Across the flat top of a scrubber's stainless brush hood, 708 mm long between two stainless side plates, water with detergent has to be spread evenly over the brushes at up to 0.58 L a minute. The hood has seven 6 mm holes in a row for it, 100 mm apart and the middle one on the centreline, and the supply comes from above through a weld-on hose nipple with an 8 mm shank, 150 mm left of centre. The hood shakes with the brushes, and 300 machines are built a year.

Even wetting means that the pressure must be lost in the outlets, not along the way to them. Seven holes of 1.5 mm share 0.58 L a minute at 0.8 m/s each, which takes about 0.8 kPa. Inside the bar the water moves at only 0.07 m/s, so the far holes get nearly as much as those by the inlet.

The bar is a 15 mm square tube of stainless 304 with a 1.5 mm wall. It is sawn to 708 mm, so the side plates close its ends and no plugs are needed. A square tube lies flat on the hood and is easy to weld there. The jets are drilled in its underside, each over one of the hood's larger holes, so small errors of place do no harm. An 8 mm hole in the top takes the nipple.

The model, in CadQuery:

```python
"""Spray bar."""

import cadquery as cq

DECK_Y = 354
SPRAY = 15
JETS = (-300, -200, -100, 0, 100, 200, 300)
SPRAY_INLET = -150


def box_section(w, h, wall, length):
    """Hollow section along y."""
    outer = cq.Workplane("XZ").rect(w, h).extrude(length / 2, both=True).edges("|Y").fillet(2 * wall)
    inner = (
        cq.Workplane("XZ")
        .rect(w - 2 * wall, h - 2 * wall)
        .extrude(length / 2, both=True)
        .edges("|Y")
        .fillet(wall)
    )
    return outer.cut(inner)


result = (
    box_section(SPRAY, SPRAY, 1.5, 2 * DECK_Y)
    .copyWorkplane(cq.Workplane("XY", origin=(0, 0, -SPRAY / 2)))
    .pushPoints([(0, y) for y in JETS])
    .circle(1.5 / 2)
    .cutBlind(2)
    .copyWorkplane(cq.Workplane("XY", origin=(0, 0, SPRAY / 2)))
    .pushPoints([(0, SPRAY_INLET)])
    .circle(8 / 2)
    .cutBlind(-2)
)
```
